Please design the sliding piece that presses a rail-mounted relay onto its rail. Heights are from the rail's centre line, depths forward from the relay's back.

The rail's lip ends at height 17.5, with its front face at depth 5.1; lips are 1 or 1.5 thick and must both be pressed forward onto their seat. The piece slides in a tunnel 12 wide, from depth 1.0 to 5.2, which ends at height 29.4. Around the lip's level, depth 3.5 to 5.1, the room widens to 19.2 as far as height 26.4.

A spring of 3.6 outer and 2.2 inner diameter pushes it down, from a seat at height 36.3, in a square shaft about 3.9 wide that goes on from the tunnel's end; it is 17.6 long at rest and gives 17 N there, 33 N after the full 2.4 stroke. Two openings in the tunnel's rear skin, 1.6 to 5.9 either side of the middle, start at height 19.9 and can keep the piece in. It goes in from below, by hand, without other pieces. 100,000 a year.

It has to slide freely, flex once at assembly and keep its shape under a steady spring, so I choose acetal, injection moulded.

The nose is a wedge 18.6 wide, sloped 0.5 mm per mm. It meets the back of a 1 mm lip at height 17.2, so the rail pushes it back 0.3 and the slope drives the lip forward. The width keeps the relay square; only a blade 1.25 thick is that wide, and the body behind is 11.4. The blade's slope ends at depth 3.7 and a 1.5 lip's back is at 3.6, so as drawn only the body's 11.4 presses that lip. For the full width to press it, the blade must reach back to depth 3.5 and the room around it to 3.3, which keeps their 0.2 play.

A fork with a 4.1 slot holds the spring's lower 8.3 sideways, and the tunnel and its shaft guide the rest, so it can't buckle, and a 2.0 spigot centres its end at height 18.7. The back stands at 27, which leaves the 2.4 stroke.

Two arms, 0.85 thick and 5.4 long, carry barbs that catch at 19.9. Entering the tunnel bends them about 0.7: 1.5 x 0.85 x 0.7 / 5.4² = 3% strain, once. A mould slide forms the fork.

CAD program (CadQuery, mm):

```python
"""Rail catch. A wide wedge that presses on the rail's upper lip; its fork guides the spring, and barbed arms keep it in

x is the height from the rail's centre line; the relay's back is at y = 0 and depths run toward -y; z = 0 is the middle.
"""

import math

import cadquery as cq

WIDTH = 22.5
DRAFT = 0.5
SIDE = WIDTH / 2
END = 37.5  # upper end of the relay's housing
RAIL_LIP = 1
RAIL_FLOOR = -5.1
RAIL_SLOT = 1.6
HOOK_TIP = 16.2
REAR = -5.2
UNDER_HOOK = RAIL_FLOOR + RAIL_SLOT
WEDGE, WEDGE_W, WEDGE_BACK = 0.5, 18.6, 23.5  # slope and width of the faces that press the lips on their seats
CATCH_FACE = 17.2
CATCH_BARB = 19.9
CATCH_ROOT = 25.3
CATCH_BACK = 27
CATCH_W = 11.4
SPRING_D = 3.6
SPRING_WIRE = 0.7
SPRING_X = 18.7
SPRING_Y = -3.1


def span(size, middle=0):
    return middle - size / 2, middle + size / 2


def inset(points, distance):
    """The corners of a counterclockwise outline with every side moved inward."""
    corners = [cq.Vector(*p) for p in points]
    moved = []
    for i, corner in enumerate(corners):
        u = (corner - corners[i - 1]).normalized()
        v = (corners[(i + 1) % len(corners)] - corner).normalized()
        p = corner + (v - u) * (distance / u.cross(v).z)
        moved.append((p.x, p.y))
    return moved


def pocket(x, y):
    """A drafted rectangular pocket over the spans x and y, beside the catch's middle part."""
    return (
        cq.Workplane("XY", origin=(0, 0, CATCH_W / 2))
        .moveTo(sum(x) / 2, sum(y) / 2)
        .rect(x[1] - x[0], y[1] - y[0])
        .extrude(SIDE, taper=-DRAFT)
    )


def on_wedge(x, y):
    """The point at y of a wedge that meets the back of the rail's lip at x."""
    return x - WEDGE * (y - RAIL_FLOOR - RAIL_LIP), y


floor, back = span(3.7, SPRING_Y)
blade, arm = UNDER_HOOK - 0.2, back - 0.85
outline = [
    on_wedge(CATCH_FACE, floor), (CATCH_BACK, floor), (CATCH_BACK, back), (CATCH_BARB + 2.6, back),
    (CATCH_BARB + 0.6, back + 1), (CATCH_BARB + 0.1, back + 1), (CATCH_BARB, arm),
    (CATCH_ROOT, arm), (CATCH_ROOT, arm - 1), (CATCH_BARB - 1.1, arm - 1),
    (CATCH_BARB - 1.1, back), (HOOK_TIP + 0.8, back), (HOOK_TIP, UNDER_HOOK + 0.8),
    (HOOK_TIP, UNDER_HOOK + 0.2), on_wedge(CATCH_FACE, UNDER_HOOK),
]

catch = (
    cq.Workplane("XY")
    .polyline(outline).close()
    .workplane(offset=WEDGE_W / 2)
    .polyline(inset(outline, WEDGE_W / 2 * math.tan(math.radians(DRAFT)))).close()
    .loft(ruled=True)
    .cut(pocket((0, END), (blade, 0)))
    .cut(pocket((WEDGE_BACK, END), (REAR, 0)))
)
catch = catch.mirror("XY", union=True)

spring_slot = (
    cq.Workplane("ZY", origin=(CATCH_BACK, REAR / 2, 0))
    .rect(SPRING_D + 0.5, 2 - REAR)
    .extrude(CATCH_BACK - SPRING_X, taper=DRAFT)
)
spring_pin = (
    cq.Workplane("YZ", origin=(SPRING_X - 0.5, SPRING_Y, 0))
    .circle((SPRING_D - 2 * SPRING_WIRE - 0.2) / 2)
    .extrude(2.2)
)

result = catch.cut(spring_slot).union(spring_pin)
```
